- A control niche in a machine's sheet-steel console is shut by a fold-down flap. This part forms the niche's side wall and carries one end of the flap. One is needed on the left and one on the right.
- Datum: the niche's lower rear corner.
- Space to close: from the console's back to its front sheet, 98.5 mm forward, and up to the niche roof, 193 mm above. Behind the side wall's niche face, 25 mm is free.
- Flap pins: bought shoulder screws, 8 mm with an M6 thread. The pivot is 72 mm forward and 31 mm up. The stop is 56.2 mm forward and 28.2 mm up, 16 mm from the pivot.
- The flap's cheek is 2 mm thick and runs 3.5 mm from the side wall.
- Load: a hand pressing 100 N on the open flap's edge, 160 mm from the pivot, puts 100 / 2 × 160 / 16 = 500 N on each stop pin and 50 N more on each pivot.
- Indoors, dry.
- 300 a year.

The wall could be thin sheet if it only closed the niche. The flap's pins decide otherwise: each stands out from the wall and is loaded 4.5 mm from its face, so its thread is levered in the hole.

I make the part a flat plate of 6 mm S235. At the pivot, the pressure in the thread is about 550 × (4.5 + 3) / (6 × 6² / 6) + 550 / 36 = 130 MPa, well below the steel's 235 MPa. In a 3 mm plate the same sum gives about 400 MPa, and the hole would give way. Six turns of thread also hold the screw without a nut, which would be out of reach in the closed console.

The outline is 98.5 × 193 mm, so the plate meets the back, front sheet and roof and can be welded to them. It is laser-cut, and both holes are tapped M6 right through. Screws can therefore enter from either face, and one part serves both ends of the flap.

The part in CadQuery (millimetres):

```python
"""Jamb. The niche's lower rear corner lies at y = 0, z = 612; x runs through the plate's thickness, y backward and z up."""

import math
import cadquery as cq

THIN = 1.5
CONSOLE_Y = -100
CONSOLE_Z0 = 612
NICHE_Z = 805
JAMB_T = 6
FLAP_PIVOT_Y, FLAP_PIVOT_Z, FLAP_STOP_R, FLAP_STOP_ANGLE = -72, 643, 16, -10
FLAP_PIN_THREAD = 6

FLAP_PINS = [(FLAP_PIVOT_Y, FLAP_PIVOT_Z), (FLAP_PIVOT_Y + FLAP_STOP_R * math.cos(math.radians(FLAP_STOP_ANGLE)), FLAP_PIVOT_Z + FLAP_STOP_R * math.sin(math.radians(FLAP_STOP_ANGLE)))]

jamb = (
    cq.Workplane("XY", origin=(0, CONSOLE_Y + THIN, CONSOLE_Z0))
    .box(JAMB_T, -(CONSOLE_Y + THIN), NICHE_Z - CONSOLE_Z0, centered=False)
    .cut(cq.Workplane("YZ").pushPoints(FLAP_PINS).circle(FLAP_PIN_THREAD / 2).extrude(JAMB_T))
)

result = jamb
```
